Where a seed drone's level agitator shaft leaves the hopper's sloping wall, this housing holds a 22 x 7 mm ball bearing, an 8 x 16 x 7 mm shaft seal inboard of it, and the servo that swings the shaft with up to 3.2 N m. The datum is where the 7.94 mm shaft's axis meets the wall's outside, which lies 40 degrees from level and has M3 holes 19.5 mm to either side and 19 mm up and down the slope; the bearing's outer face is 27 mm out, the inner face of the servo's ears 60.9 mm out, with ear holes 14.65 mm above and 34.85 mm below the axis, in pairs 10 mm apart, round a body 40.4 x 20 mm. It faces rain, dust and sun, and 40 are needed a year.

Bearing, seal and servo must share one axis, so one piece carries all three. Its angled foot and long posts would waste much metal if milled. At 40 a year, printing in ASA, which stands sunlight, does it without a mould.

A 30 mm barrel stands on a foot 50 x 52 x 3 mm that follows the slope. Two posts of 10 x 18 mm, 41.2 mm apart, reach past the servo's body to its ears, from a 10 mm thick bridge across the barrel's end. The stall torque puts 3.2 / 0.0495 = 65 N on each post. Over 33.9 mm that bends it with 2.2 N m, or about 4 MPa, a modest load even across the printed layers.

It is printed standing on the posts, so that the round seats build upright. Both seats are then bored from one side, the bearing's to 22.04 mm, because printed holes aren't round enough. The bearing's outer ring is set in epoxy, which fills the 0.04 mm of play and keeps it from sliding out. A 9.2 mm hole clears the shaft.

CAD program (FreeCAD, mm):

```python
"""Drive housing, drawn from the brief's datum: z runs out along the shaft, y points up."""

import math
import FreeCAD as App
import Part
from FreeCAD import Vector


def cos(degrees):
    return math.cos(math.radians(degrees))


def four(x, y):
    return [(x, y), (-x, y), (-x, -y), (x, -y)]


CLEAR = {3: 3.4, 4: 4.5, 5: 5.5}  # clearance holes, ISO 273 medium
PILOT = 2.3  # for 2.9 thread-forming screws in plastic
FACE_SLOPE = 50
DISPENSER_H = 18
SERVO_HOLES = [(x, y) for x in (14.65, -34.85) for y in (5, -5)]  # standard servo ears, 49.5 x 10
SERVO_EAR = 2.5
SERVO_COLLAR = 11.6
COUPLER_L = 20
SERVO_BACK = COUPLER_L + 0.3 + SERVO_COLLAR  # from the coupler's mouth to the ears' far side
AGITATOR_CONE = 3
BEARING_W = 7
BEARING_SEAT = 22.04
SEAL_D = 16
BARREL_D, BARREL_L, SEAL_AT = 30, 27, 12
FOOT, FOOT_T, FOOT_HOLES = (50, 52), 3, four(19.5, 19)
AGITATOR_COUPLER = BARREL_L + AGITATOR_CONE + 1.5


def half_section(points):
    points = [Vector(r, 0, z) for r, z in points]
    return Part.Face(Part.makePolygon(points + points[:1]))


ON_SLOPE = App.Placement(Vector(0, 0, 0), App.Rotation(Vector(1, 0, 0), FACE_SLOPE))
AGITATOR_SERVO = App.Placement(Vector(0, 0, AGITATOR_COUPLER + SERVO_BACK), App.Rotation(Vector(1, 1, 0), 180))


def servo_posts(length):
    """The two posts under a servo's ears, in the servo's own frame."""
    posts = [Part.makeBox(10, DISPENSER_H, length, Vector(x - 5, -DISPENSER_H / 2, SERVO_EAR)) for x in (15.5, -35.7)]
    holes = [Part.makeCylinder(PILOT / 2, 10, Vector(x, y, SERVO_EAR)) for x, y in SERVO_HOLES]
    return Part.makeCompound([post.cut(holes) for post in posts])


def agitator_housing(mount=None):
    """A barrel for a 608 bearing and an 8 x 16 x 7 seal, on a foot that lies on the hopper's slope."""
    seat, floor = BEARING_SEAT / 2, BARREL_L - BEARING_W
    r, top = BARREL_D / 2, FOOT[1] / 2 * cos(FACE_SLOPE)
    left, right = Vector(-r, 0, -BARREL_L), Vector(r, 0, -BARREL_L)
    upper_right, upper_left = Vector(r, top, -BARREL_L), Vector(-r, top, -BARREL_L)
    profile = Part.Wire([
        Part.Arc(left, Vector(0, -r, -BARREL_L), right).toShape(),
        Part.makeLine(right, upper_right),
        Part.makeLine(upper_right, upper_left),
        Part.makeLine(upper_left, left),
    ])
    housing = Part.Face(profile).extrude(Vector(0, 0, 2 * BARREL_L))
    if mount:
        housing = housing.fuse(mount).removeSplitter()

    # keep only what stands above the slope
    above = Part.makeBox(200, 200, 200, Vector(-100, -100, 0))
    housing = housing.common(above.transformed(ON_SLOPE.toMatrix()))

    foot = Part.makeBox(FOOT[0], FOOT[1], FOOT_T, Vector(-FOOT[0] / 2, -FOOT[1] / 2, 0))
    foot = foot.makeFillet(5, [e for e in foot.Edges if e.BoundBox.ZLength > FOOT_T / 2])
    foot = foot.cut([Part.makeCylinder(CLEAR[3] / 2, FOOT_T + 2, Vector(x, y, -1)) for x, y in FOOT_HOLES])
    housing = housing.fuse(foot.transformed(ON_SLOPE.toMatrix())).removeSplitter()

    bore = half_section([(0, -20), (4.6, -20), (4.6, SEAL_AT), (SEAL_D / 2, SEAL_AT), (SEAL_D / 2, floor - 1), (9.5, floor - 1), (9.5, floor), (seat, floor), (seat, BARREL_L - 0.5),
                         (seat + 0.5, BARREL_L), (seat + 0.5, 3 * BARREL_L), (0, 3 * BARREL_L)])
    return housing.cut(bore.revolve(Vector(0, 0, 0), Vector(0, 0, 1), 360)).removeSplitter()


reach = AGITATOR_COUPLER + SERVO_BACK - SERVO_EAR - BARREL_L
posts = servo_posts(reach + 1).transformed(AGITATOR_SERVO.toMatrix())
plate = Part.makeBox(DISPENSER_H, 61.2, 10, Vector(-DISPENSER_H / 2, -10.1 - 61.2 / 2, BARREL_L - 10))
mount = plate.multiFuse(posts.Solids).removeSplitter()

result = agitator_housing(mount)
Part.show(result)
```
